Eight bushes a drone, 16,000 a year, carry the fold hinges of its arms, two on each hardened 9.94 mm pin. Each sits in a 14 mm bore in an aluminium arm fitting and fills the 9 mm between that fitting's face and the bracket's lug, where a slot leaves 9 mm from the pin's axis to its floor. The arm is turned by hand, unloaded and in all weathers; in flight it stands still, and the bush may take 7 kN across the pin if nothing else shares the load.

Phosphor bronze runs on hardened steel without regular greasing and stands the wet. The bush is turned, drilled and reamed from bar in one chucking, so bore, shank and flange are true to each other.

The shank is 14.05 mm across and 14 mm long, a 0.05 mm press fit, with a 1 mm lead. The flange doubles as the spacer to the lug: at 8.9 mm high it leaves 0.1 mm, which the hinge's nut can close. Its diameter of 17 mm clears the slot's floor by 0.5 mm, and a 0.8 mm bevel helps it slide in between the lugs.

The bore runs through both, 22.9 mm, so 7 kN gives 7,000 / (10 × 22.9) = 31 MPa, which is modest for a bearing that does not turn under load.

The model, in CadQuery:

```python
"""Hinge bush."""

import cadquery as cq

PIN_D = 10
BUSH_D, BUSH_PRESS, BUSH_L, BUSH_FLANGE, BUSH_FLANGE_H, BUSH_LEAD = 14, 0.05, 14, 17, 8.9, 0.8

bore, shank, flange = PIN_D / 2, (BUSH_D + BUSH_PRESS) / 2, BUSH_FLANGE / 2
bush = (
    cq.Workplane("XZ")
    .polyline([
        (bore, -BUSH_L),
        (shank - 0.5, -BUSH_L),
        (shank, 1 - BUSH_L),
        (shank, 0),
        (flange, 0),
        (flange, BUSH_FLANGE_H - BUSH_LEAD),
        (flange - BUSH_LEAD, BUSH_FLANGE_H),
        (bore, BUSH_FLANGE_H),
    ])
    .close()
    .revolve(360, (0, 0, 0), (0, 1, 0))
)

result = bush
```
